The last gear of a micro servo carries the horn's shaft and turns the angle sensor. Sizes in mm; z = 0 is the top of the thrust washer it rests on.

- Driven by a 10-tooth steel pinion, module 0.3, 20°, shifted out by 0.45 modules, 6.15 away toward +y, teeth from z −0.5 to 3.15. Ratio 3.1:1.
- Bushes: bore 6.0, z 3.35 to 6.05; bore 2.5, z −8.85 to −6.85. End float 0.15.
- Horn shaft: brass, shank 4.0 with flats 3.2 apart, 4.0 long, its shoulder at z 6.1.
- Sensor: D-hole 2.5 x 2, z −8.95 to −12.35, flat toward +y.
- Stop pin: 1.5 x 5, parallel to the axis, at radius 3.05 toward −y, hanging 2.6 below z 0. After 90° either way from there it meets the end of a slot in the housing, whose top is at z −0.25.

At stall it carries 0.37 N m, with 37 N sideways on the shaft at z 8.65. The housing leaves 9.8 across. 200,000 a year.

Both bearings must run true to the teeth, so journals and blank are turned in one chucking from a single bar. The 31 teeth are hobbed afterwards, shifted in by 0.45 modules to stay at 9.63 mm.

They are 3.0 mm wide. The tooth force is 373 / 4.65 = 80 N, and 80 / (3 × 0.3) times a form factor of about 5 gives 445 MPa. Brass would yield; tempered 42CrMo4 has about twice that.

The upper journal is 5.96 mm, with 0.04 mm of play because the pressed-in shank swells it slightly. A 7.5 mm collar, 0.2 mm high, meets the bush and sets the float. The spigot is 2.48 mm. When the stop pin holds back the full torque, the lower bush takes about 70 N and the spigot bends at 366 MPa, well below yield. Its last 2.4 mm are flatted to 2.0 mm for the sensor.

The shank's socket is 4.2 mm deep, with flats to carry the torque. The stop pin presses into a 1.49 mm hole, 2.4 mm deep.

CAD program (build123d, mm):

```python
"""Output wheel. The output's teeth between its two journals: the upper takes the shaft's shank, and the spigot below ends in a flat that turns the potentiometer"""

import math
from collections import namedtuple
from build123d import *

Mesh = namedtuple("Mesh", "module pinion wheel width shift")
MESH_4 = Mesh(0.3, 10, 31, 3.0, 0.45)
PRESSURE_ANGLE = 20
BACKLASH = 0.02
SLIP = 0.02
LEAD_IN = 0.3
EASE = 0.1
OUTPUT_Z = 23.35
SHANK_D = 4.0
SHANK_FLATS = 3.2
SHANK_CONE = 0.7
SOCKET_L, SHANK_PILOT_D, SOCKET_DRILL_L = 4.2, 3.15, 4.6  # the shank's hole in the wheel, and the chip room under it
SHANK_PRESS, JOURNAL_PLAY = 0.02, 0.04  # on diameter, as cut: the shank swells the journal, and the housing closes the bush
BUSH_BORE = 6.0
LOWER_BUSH_BORE = 2.5
JOURNAL_D = BUSH_BORE - JOURNAL_PLAY
JOURNAL_L = 3.1
COLLAR_D = 7.5
COLLAR_L = 0.2
SPIGOT_D = LOWER_BUSH_BORE - SLIP
SPIGOT_END_Z = 12.0
SPIGOT_FLAT = 2.0
SPIGOT_FLAT_L = 2.4
HUB_L = MESH_4.width + JOURNAL_L
SPIGOT_L = OUTPUT_Z - SPIGOT_END_Z
STOP_R = 3.05
STOP_PIN_DEPTH = 2.4
STOP_HOLE_D = 1.49
ON_BASE = (Align.CENTER, Align.CENTER, Align.MIN)
HANGING = (Align.CENTER, Align.CENTER, Align.MAX)


def root_r(module, teeth, shift):
    return module * (teeth / 2 - 1.25 + shift)


def wheel_r(mesh):
    return mesh.module * (mesh.wheel / 2 + 1 - mesh.shift)


def toothed(module, teeth, shift, top):
    """Involute teeth out to the radius top, the first on +x."""
    pressure = math.radians(PRESSURE_ANGLE)
    base, root = module * teeth / 2 * math.cos(pressure), root_r(module, teeth, shift)
    thickness = module * (math.pi / 2 + 2 * shift * math.tan(pressure)) - BACKLASH
    foot = base if base > root + module / 10 else root

    def flank(r, side, middle):
        roll = math.acos(min(base / r, 1))
        turn = middle + side * (thickness / (module * teeth) + math.tan(pressure) - pressure - math.tan(roll) + roll)
        return r * math.cos(turn), r * math.sin(turn)

    with BuildSketch() as outline:
        with BuildLine():
            for k in range(teeth):
                middle, following = 2 * math.pi * k / teeth, 2 * math.pi * (k + 1) / teeth
                for side in (-1, 1):
                    ThreePointArc(*(flank(r, side, middle) for r in (foot, (2 * foot + top) / 3, top)))
                    if foot > root:
                        Line(flank(root, side, middle), flank(foot, side, middle))
                RadiusArc(flank(top, -1, middle), flank(top, 1, middle), -top)
                RadiusArc(flank(root, 1, middle), flank(root, -1, following), -root)
        make_face()
    return outline.sketch


def wheel_outline(mesh):
    return toothed(mesh.module, mesh.wheel, -mesh.shift, wheel_r(mesh))


def flatted(d, flats):
    """A circle with two flats that face along y."""
    with BuildSketch() as outline:
        Circle(d / 2)
        Rectangle(2 * d, flats, mode=Mode.INTERSECT)
    return outline.sketch


def drilled(d, depth):
    """A blind hole with the drill's point, from z = 0 up."""
    with BuildPart() as hole:
        Cylinder(d / 2, depth, align=ON_BASE)
        with Locations((0, 0, depth)):
            Cone(d / 2, 0, d / 2 / math.tan(math.radians(70)), align=ON_BASE)
    return hole.part


def shank_hole():
    return flatted(SHANK_D - SHANK_PRESS, SHANK_FLATS)


with BuildPart() as gear:
    extrude(wheel_outline(MESH_4), MESH_4.width)
    Cylinder(COLLAR_D / 2, MESH_4.width + COLLAR_L, align=ON_BASE)
    Cylinder(JOURNAL_D / 2, HUB_L, align=ON_BASE)
    Cylinder(SPIGOT_D / 2, SPIGOT_L, align=HANGING)
    chamfer(gear.edges().group_by(Axis.Z)[-1], LEAD_IN)
    chamfer(gear.edges().group_by(Axis.Z)[0], SHANK_CONE)
    with Locations((0, SPIGOT_FLAT - SPIGOT_D / 2, -SPIGOT_L)):
        Box(SPIGOT_D, SPIGOT_D, SPIGOT_FLAT_L, align=(Align.CENTER, Align.MIN, Align.MIN), mode=Mode.SUBTRACT)
    extrude(Pos(0, 0, HUB_L) * shank_hole(), -SOCKET_L, mode=Mode.SUBTRACT)
    with Locations(Plane((0, 0, HUB_L), z_dir=(0, 0, -1))):
        add(drilled(SHANK_PILOT_D, SOCKET_DRILL_L), mode=Mode.SUBTRACT)
        Cone(SHANK_D / 2 + EASE, 0, SHANK_D / 2 + EASE, align=ON_BASE, mode=Mode.SUBTRACT)
    with Locations((0, -STOP_R)):
        add(drilled(STOP_HOLE_D, STOP_PIN_DEPTH), mode=Mode.SUBTRACT)

result = gear.part
```
